Body of a hand-held pipette, 100,000 a year. z counts up from its lower rim on the plunger axis, x towards the ejector.
- Adjustment nut, 17.6 mm: slides 18 mm without turning, stops upwards at z 99.
- Stop sleeve and its 18 mm spring: land at z 101.5; 8.6 mm stem passes.
- Calibration nut: M22 x 1, z 120.5 to 127.5; its O-ring brake rubs in a 20 mm bore beneath.
- Counter frame: enters from below, seats at z 20, latches at z 30 on both y sides. Figures at z 33 to 58; pane 9.6 x 29.5 x 1.1 mm.
- Click spring: held down at z 63.6.
- Ejector: 11 x 1.8 mm blade at x 17, with two webs, y 2.2 to 3.8 on each side, that reach in to x 13.3; 3.6 mm spring at x 15. Its skirt, up to 17.6 mm wide and out to x 20.8, slides 7 mm down to a stop at z 95.5.
- The pipette hangs on the forefinger, under a blue clip-in inlay. The inlay's clip, 3 mm wide at x -21, catches under a ledge at z 129.4.

Loads: thumb 40 N, ejector 30 N, 30 N upwards through the counter frame as a tip goes on, 20 N sideways 93 mm below the rim. Grip within 40 x 30 mm.

The nut and the stop sleeve push on opposite sides of the same place, so one 2.5 mm bulkhead between z 99 and 101.5 serves both. I mould the body in PC-ABS, which shrinks little and so suits the thread and bores.

Two long cores meet at the bulkhead. The outside widens upwards and the lower bore narrows upwards, each at 0.5°, so the wall grows from 1.4 mm at the rim to 3.1 mm under the bulkhead. Ribs hang from there along the pull: two key the nut, and others hold the click spring down, guide the blade and seat the counter frame.

A hook on the far side from the ejector rests on the forefinger. It is cored from above to leave a 1.8 mm floor, and the inlay covers the hollow. The hook's lower edges are rounded to 0.5 mm, since sharp ones would dig into the finger where it bears the thumb's load. Slides form the window and latch slots. The M22 x 1 thread can't be pulled straight, so a core that unscrews forms it. A 2.4 mm peg centres the ejector spring. The grip comes to about 36 x 25 mm.

CAD program (FreeCAD, mm):

```python
"""Handle."""

import FreeCAD as App
import Part
from FreeCAD import Vector
from math import cos, degrees, radians, sin, tan

DRAFT = 0.5  # degrees a side
SLOPE = tan(radians(DRAFT))
PLAY = 0.2
END_PLAY = 0.3
TIP_L = 75
TIP_SEAT = 9
CONE_L = 109
CONE_THREAD_L = 8
HANDLE_H, HANDLE_WALL, HANDLE_HALF, HANDLE_CORNER = 135, 1.4, 12.8, 4
FACETS = [(-14, 3), (-10.5, 9), (-5, HANDLE_HALF), (5, HANDLE_HALF), (12, 10.4), (22.5, 10)]
RIM_H, RIM_TILT, RIM_WALL, CHANNEL_H = 131.2, 7, 1.2, 109.5
BARREL_BACK, BARREL_R, HEM_X, HEM_R = 13, 40, 3, 110
HOOK_ROOT, HOOK_BEND = -9, -18
HOOK_TOP = [(-24, 133.8), (-31, 131.9), (-36, 127.5), (-39.6, 121.4)]
HOOK_UNDER = [(-38.5, 120.6), (-33, 125.8), (-26, 128.6), (-18, 126), (HOOK_ROOT, 117)]
HOOK_PLAN, HOOK_CORNER, HOOK_WALL = [(-40, 5), (HOOK_ROOT, 8.7)], 4, 1.8
INSERT_R = 13.8
POCKET_PLAN = [(-31, 4.3), (-12, 6.7)]
CLIP_X = -21
CLIP_W = 3
CLIP_Y = 1.6
CLIP_LEDGE = 129.4
WINDOW_H, PANE_W, PANE_L, PANE_T = 44.5, 9.6, 29.5, 1.1
SIGHT_H, SIGHT_W, SIGHT_L = 45.5, 6.4, 25
BULKHEAD_H, BULKHEAD_T, STOP_BORE, CHANNEL_FLOOR = 99, 2.5, 20, 95.5
CORING_R, CORING_Y = 12.6, (4.5, 9)  # two grooves core out the head behind the pusher
GUIDE_W, GUIDE_Y, CROSS_WALL_X, RAIL_X, BARB = 2, 7.2, 10.5, 14.2, 0.6
NOSE_BORE = 9.4
CAL_D = 22
CAL_TOP = 127.5
CAL_THREAD_L = 7
RING_H = 7.4
UNITS_H = 12
CLICK_H = 5
BASE_H = 12
DECK_H = 23.5
LATCH_H = 1.4
SKIRT_PLAN = [(10, 8.9), (20.8, 8.3)]
SKIRT_CORNER = 2.4
BLADE_X = 17
BLADE_T = 1.8
BLADE_W = 11
WEB_Y, WEB_SIDE = (2.2, 3.8), [(3.7, 1), (3.7, -16), (1.5, -32), (1.5, -70), (0, -74)]  # the blade's webs: depth, height
EJECT_SPRING_X = 15
SPRING_PEG_D = 2.4
SPRING_PEG_L = 14
Z_CONE = TIP_L - TIP_SEAT
Z_HANDLE = 159
Z_FRAME = Z_CONE + CONE_L - CONE_THREAD_L
Z_RINGS = Z_FRAME + DECK_H
Z_UNITS = Z_RINGS + 2 * RING_H
Z_CLICK = Z_UNITS + UNITS_H + END_PLAY
Z_CHANNEL = Z_HANDLE + CHANNEL_FLOOR
PANE_Y = HANDLE_HALF - SLOPE * (HANDLE_H - WINDOW_H - PANE_L / 2) - PANE_T
RIBS = [
    (-GUIDE_W / 2, GUIDE_W / 2, GUIDE_Y, HANDLE_HALF, Z_CLICK + CLICK_H + 1),  # keys the adjustment nut
    (CROSS_WALL_X, CROSS_WALL_X + 1.8, 0, HANDLE_HALF, Z_CLICK + CLICK_H + END_PLAY / 2),  # keeps click spring, axle and pinions down
    (FACETS[0][0], -GUIDE_Y, 0, GUIDE_W / 2, Z_CLICK),  # keeps the rings down
    (RAIL_X, BLADE_X - PLAY, WEB_Y[1] + END_PLAY, HANDLE_HALF, Z_FRAME + BASE_H),  # guides the blade and seats the frame
    (FACETS[0][0], -9, 0, 1.8, Z_FRAME + BASE_H),  # seats the frame
    (CROSS_WALL_X, FACETS[-1][0], 0, HANDLE_HALF, Z_CHANNEL - BULKHEAD_T),  # floor of the pusher's channel
]


def polar(r, angle):
    return r * cos(radians(angle)), r * sin(radians(angle))


def corners(loop):
    """The corners of a counterclockwise loop of (x, y, radius), each with the directions of its two sides."""
    points = [Vector(x, y, 0) for x, y, r in loop]
    sides = [(q - p).normalize() for p, q in zip(points, points[1:] + points[:1])]
    return [(p, c[2], a, b) for p, c, a, b in zip(points, loop, sides[-1:] + sides[:-1], sides)]


def shrink(loop, d):
    """Moves the sides of a loop inwards."""
    moved = []
    for p, r, a, b in corners(loop):
        k = d / (1 + a.dot(b))
        moved.append((p.x - k * (a.y + b.y), p.y + k * (a.x + b.x), r - d if r else 0))
    return moved


def edges_at(loop, z):
    """The lines and corner arcs of a loop at height z."""
    bends = []
    for p, r, a, b in corners(loop):
        p.z = z
        half = a.getAngle(b) / 2
        reach = r * tan(half)
        middle = p + (b - a).normalize() * (r / cos(half) - r)
        bends.append((p - a * reach, middle, p + b * reach))
    edges = []
    for i, (start, middle, end) in enumerate(bends):
        edges.append(Part.makeLine(bends[i - 1][2], start))
        if loop[i][2]:
            edges.append(Part.Arc(start, middle, end).toShape())
    return edges


def drafted(outline, wide, narrow, draft=DRAFT):
    """An outline that is symmetric about X, drawn from height wide to height narrow."""
    solids = []
    for loop in outline:
        first = edges_at(loop, wide)
        last = edges_at(shrink(loop, abs(narrow - wide) * tan(radians(draft))), narrow)
        faces = [Part.Face(Part.Wire(first)), Part.Face(Part.Wire(last))]
        for a, b in zip(first, last):
            p, q = [v.Point for v in a.Vertexes]
            s, t = [v.Point for v in b.Vertexes]
            if isinstance(a.Curve, Part.Circle):
                turn = degrees(a.Length / a.Curve.Radius)
                faces.append(Part.makeLine(p, s).revolve(a.Curve.Center, Vector(0, 0, 1), turn))
            else:
                faces.append(Part.Face(Part.makePolygon([p, q, t, s, p])))
        solids.append(Part.makeSolid(Part.makeShell(faces)))
    return Part.makeCompound(solids)


def pin(d, wide, narrow, x=0):
    """A drafted peg or cored hole, d across at height wide."""
    h = abs(narrow - wide)
    return Part.makeCone(d / 2, d / 2 - SLOPE * h, h, Vector(x, 0, wide), Vector(0, 0, narrow - wide))


def plan(half, corner=0, end=-1, inset=0):
    """An outline from its +Y half, left to right, with the two corners of one end rounded."""
    upper = [(x, y, corner if (x, y) == half[end] else 0) for x, y in half]
    return [shrink([(x, -y, r) for x, y, r in upper] + upper[::-1], inset)]


def patch(x0, x1, y0, y1):
    """A rectangle and its mirror image across X."""
    spans = [(y0, y1), (-y1, -y0)] if y0 else [(-y1, y1)]
    return [[(x0, a, 0), (x1, a, 0), (x1, b, 0), (x0, b, 0)] for a, b in spans]


def handle_bore(height):
    return plan(FACETS, HANDLE_CORNER, inset=HANDLE_WALL + SLOPE * (HANDLE_H + height))


def barrel():
    """The curved back of the handle's top, along which the pusher slides."""
    return pin(2 * BARREL_R, CHANNEL_FLOOR, HANDLE_H + 1, BARREL_BACK - BARREL_R)


def head_coring():
    """The two grooves beside the barrel."""
    grooves = drafted(patch(0, BARREL_BACK + 1, *CORING_Y), HANDLE_H, BULKHEAD_H + 1)
    return grooves.cut(pin(2 * CORING_R, BULKHEAD_H + 1, HANDLE_H))


def rim(x):
    return x, RIM_H - x * tan(radians(RIM_TILT))


def hook_crown():
    start, end = [Vector(x, 0, z) for x, z in (polar(1, 180 - RIM_TILT), polar(1, 243))]
    crown = Part.BSplineCurve()
    crown.interpolate(
        Points=[Vector(x, 0, z) for x, z in [rim(HOOK_BEND)] + HOOK_TOP],
        InitialTangent=start,
        FinalTangent=end,
    )
    return crown.toShape()


def hook_side(lift=0):
    """The finger hook's side view, drawn right across the handle."""
    root, top, bend = [Vector(x, 0, z) for x, z in (HOOK_UNDER[-1], rim(HOOK_ROOT), rim(HOOK_BEND))]
    tip, heel = [Vector(x, 0, z) for x, z in (HOOK_TOP[-1], HOOK_UNDER[0])]
    along = (heel - tip).normalize()
    bulge = (tip + heel) * 0.5 + Vector(along.z, 0, -along.x) * 0.4
    under = Part.BSplineCurve()
    under.interpolate([Vector(x, 0, z) for x, z in HOOK_UNDER])
    side = Part.Wire([
        Part.makeLine(root, top),
        Part.makeLine(top, bend),
        hook_crown(),
        Part.Arc(tip, bulge, heel).toShape(),
        under.toShape(),
    ])
    side.translate(Vector(0, -HANDLE_HALF, lift))
    return Part.Face(side).extrude(Vector(0, 2 * HANDLE_HALF, 0))


def hook_pocket():
    """Cores out the hook under its insert"""
    pocket = drafted(plan(POCKET_PLAN), HANDLE_H + 2, CHANNEL_H, 1).common(hook_side(HOOK_WALL))
    return pocket.cut(pin(2 * INSERT_R + 1, CHANNEL_H, HANDLE_H + 2))


def clip_plan(along, across):
    return patch(CLIP_X - CLIP_W / 2 - along, CLIP_X + CLIP_W / 2 + along, 0, CLIP_Y + across)


floor = BULKHEAD_H + BULKHEAD_T

hook = hook_side().common(drafted(plan(HOOK_PLAN, HOOK_CORNER, 0), HANDLE_H + 1, CHANNEL_H, 2))
under = max(hook.Faces, key=lambda f: f.Area)  # bears on the forefinger, so its long edges are rounded
hook = hook.makeFillet(0.5, sorted(under.Edges, key=lambda e: e.CenterOfMass.x)[1:-1])

room = drafted(handle_bore(0), 0, BULKHEAD_H)
for *rib, foot in RIBS:
    room = room.cut(drafted(patch(*rib), BULKHEAD_H, foot - Z_HANDLE))

channel = drafted(patch(10, 25, 0, 14), HANDLE_H, CHANNEL_H)
channel = channel.fuse(drafted(plan(SKIRT_PLAN, SKIRT_CORNER, inset=-0.3), CHANNEL_H, CHANNEL_FLOOR))
channel = channel.cut(barrel()).fuse(head_coring())

well = drafted(plan(FACETS, inset=RIM_WALL), HANDLE_H, CAL_TOP)
well = well.common(Part.makeBox(HANDLE_H, HANDLE_H, HANDLE_H, Vector(-HANDLE_H, -HANDLE_H / 2, HANDLE_H / 2)))
well = well.fuse(pin(CAL_D + 2 * END_PLAY, HANDLE_H, CAL_TOP))  # round toward the pusher, where a thick rim takes the gate

handle = drafted(plan(FACETS, HANDLE_CORNER), HANDLE_H, 0)
handle = handle.common(
    Part.makeCylinder(HEM_R, 3 * HANDLE_HALF, Vector(HEM_X, -1.5 * HANDLE_HALF, HEM_R + PLAY), Vector(0, 1, 0))
)
hem = min(handle.Faces, key=lambda f: f.CenterOfMass.z)
handle = handle.makeFillet(0.9, hem.Edges)
above = Part.makeBox(80, 80, 20, Vector(-40, -40, RIM_H))
handle = handle.cut(above.rotated(Vector(0, 0, RIM_H), Vector(0, 1, 0), RIM_TILT))
handle = handle.fuse(hook)
for hollow in (room, channel, well, hook_pocket()):
    handle = handle.cut(hollow)

# Calibration thread, blow-out chamber with a lead-in for the brake ring, and the holes for stem and blade
handle = handle.cut(Part.makeCylinder(CAL_D / 2, CAL_THREAD_L, Vector(0, 0, CAL_TOP - CAL_THREAD_L)))
handle = handle.cut(pin(STOP_BORE, CAL_TOP - CAL_THREAD_L, floor))
handle = handle.cut(
    Part.makeCone(STOP_BORE / 2 - 0.05, STOP_BORE / 2 + 0.45, 1, Vector(0, 0, CAL_TOP - CAL_THREAD_L - 1))
)
handle = handle.cut(pin(NOSE_BORE, floor, BULKHEAD_H))
for hole in (
    patch(BLADE_X - PLAY, BLADE_X + BLADE_T + PLAY, 0, BLADE_W / 2 + PLAY),
    patch(BLADE_X - WEB_SIDE[0][0] - PLAY, BLADE_X, WEB_Y[0] - PLAY, WEB_Y[1] + PLAY),
):
    handle = handle.cut(drafted(hole, CHANNEL_FLOOR, CHANNEL_FLOOR - BULKHEAD_T, 0))

# Peg for the ejector spring and a ledge for the hook insert's clip, cored from below
handle = handle.fuse(pin(SPRING_PEG_D, CHANNEL_FLOOR, CHANNEL_FLOOR + SPRING_PEG_L, EJECT_SPRING_X))
ledge = drafted(clip_plan(1.6, BARB + 1.6), CLIP_LEDGE - 6, CLIP_LEDGE + HOOK_WALL)
handle = handle.fuse(ledge.common(hook_side(HOOK_WALL / 2)))  # starts inside the hook's wall
handle = handle.cut(drafted(clip_plan(PLAY, BARB + PLAY), CLIP_LEDGE - 6, CLIP_LEDGE))
handle = handle.cut(drafted(clip_plan(0.1, 0.1), CLIP_LEDGE + HOOK_WALL, CLIP_LEDGE))

# Window recess and sight; the counter frame latches in a slot behind the pane and in one opposite
pane_w, pane_l = PANE_W + PLAY, PANE_L + PLAY
pane = Part.makeBox(pane_w, 2, pane_l, Vector(-pane_w / 2, -PANE_Y - 2, WINDOW_H - pane_l / 2))
pane = pane.makeFillet(0.6, [e for e in pane.Edges if e.BoundBox.YLength > 1])
handle = handle.cut(pane)
gate = Part.Wire([  # room for the pane's gate
    Part.makeLine(Vector(-1.2, 0, -0.6), Vector(1.2, 0, -0.6)),
    Part.Arc(Vector(1.2, 0, -0.6), Vector(1.8, 0, 0), Vector(1.2, 0, 0.6)).toShape(),
    Part.makeLine(Vector(1.2, 0, 0.6), Vector(-1.2, 0, 0.6)),
    Part.Arc(Vector(-1.2, 0, 0.6), Vector(-1.8, 0, 0), Vector(-1.2, 0, -0.6)).toShape(),
])
gate.translate(Vector(0, -PANE_Y, WINDOW_H + PANE_L / 2))
handle = handle.cut(Part.Face(gate).extrude(Vector(0, -2, 0)))
handle = handle.cut(
    Part.makeBox(SIGHT_W, 4, SIGHT_L, Vector(-SIGHT_W / 2, -PANE_Y - 2, SIGHT_H - SIGHT_L / 2))
)
latch_h = LATCH_H + PLAY
latch_z = Z_RINGS - Z_HANDLE - LATCH_H / 2
handle = handle.cut(
    Part.makeBox(SIGHT_W, 2 * HANDLE_HALF, latch_h, Vector(-SIGHT_W / 2, -HANDLE_HALF, latch_z - latch_h / 2))
)

result = handle.removeSplitter()
Part.show(result)
```
